- Purpose: bite into quartered apples and pears, drag them between two rollers and tear them up.
- Six sit on each of two hexagonal shafts, 14 mm across flats and 51 mm apart, at 16 mm pitch. Discs of one shaft run midway between those of the other.
- The clear gap to an opposing disc must stay at least 4 mm when the shafts float 0.7 mm relative to each other.
- Spacers on the other shaft reach 16 mm from its axis. Fixed comb slots, 9 mm wide, end 36 mm from this disc's axis.
- The rollers turn in opposite directions; one kind of disc must serve both.
- A stone may put the full 30 N m on one disc.
- Acid juice, brushing by hand.
- 120,000 a year.

Opposing discs are 8 mm apart, centre to centre. With 0.7 mm of float and a 4 mm gap, the disc may be 3.3 mm thick at most; 3 mm sheet leaves a 5 mm gap. Stainless 304 stands the acid.

Eight teeth, about 10 mm deep, lean forward at the front so that they hook the fruit instead of pushing it away. Turned over, the same disc hooks the other way, for the second roller. Tips are rounded to 1.5 mm, which spares the hand that brushes them and the punch that cuts them. That brings the disc to about 67 mm across, 1.7 mm clear of the opposite spacers and 2.7 mm from the ends of the comb slots.

At 120,000 a year a compound die pays. It strikes teeth and hexagon bore together, so they stay true to each other. Tumbling takes off the burr.

The part in FreeCAD (millimetres):

```python
"""Cutter disc. Turning clockwise, its hooked teeth drag the fruit in and tear it."""

from math import cos, hypot, radians, sin
import FreeCAD as App
import Part
from FreeCAD import Vector

FILLET = 1
RUNNING_PLAY = 0.2
HEX = 14
HEX_BORE = HEX + RUNNING_PLAY
DISC_T = 3
DISC_TEETH, DISC_D, DISC_ROOT_D = 8, 69, 42  # to the corners, before they are rounded
TOOTH_HOOK, TOOTH_RELIEF, GULLET_R, BACK_R = 6, 4, 3, 10


def on_circle(solid, d):
    """Picks the upright edges that lie on this diameter."""
    return [
        e
        for e in solid.Edges
        if abs(e.CenterOfMass.z) < 0.001 and abs(hypot(e.CenterOfMass.x, e.CenterOfMass.y) - d / 2) < 0.001
    ]


def prism(points, height):
    """Extrudes a closed outline, centred on the XY plane."""
    wire = Part.makePolygon([Vector(x, y, -height / 2) for x, y in points + points[:1]])
    return Part.Face(wire).extrude(Vector(0, 0, height))


def hex_hole():
    """The solid that cuts the bore, which keys the disc to the shaft's hexagon."""
    d = HEX_BORE / cos(radians(30))
    corners = [(d / 2 * cos(radians(60 * i)), d / 2 * sin(radians(60 * i))) for i in range(6)]
    hexagon = prism(corners, 2 * DISC_T)
    return hexagon.makeFillet(FILLET / 2, on_circle(hexagon, d))


pitch = 360 / DISC_TEETH
tooth = [(DISC_ROOT_D, TOOTH_HOOK, GULLET_R), (DISC_D, 0, DISC_T / 2), (DISC_D - 2 * TOOTH_RELIEF, pitch / 2, BACK_R)]
outline = [
    (d / 2 * cos(radians(angle + i * pitch)), d / 2 * sin(radians(angle + i * pitch)))
    for i in range(DISC_TEETH)
    for d, angle, _ in tooth
]
disc = prism(outline, DISC_T)
for d, _, radius in tooth:
    disc = disc.makeFillet(radius, on_circle(disc, d))

result = disc.cut(hex_hole())
Part.show(result)
```
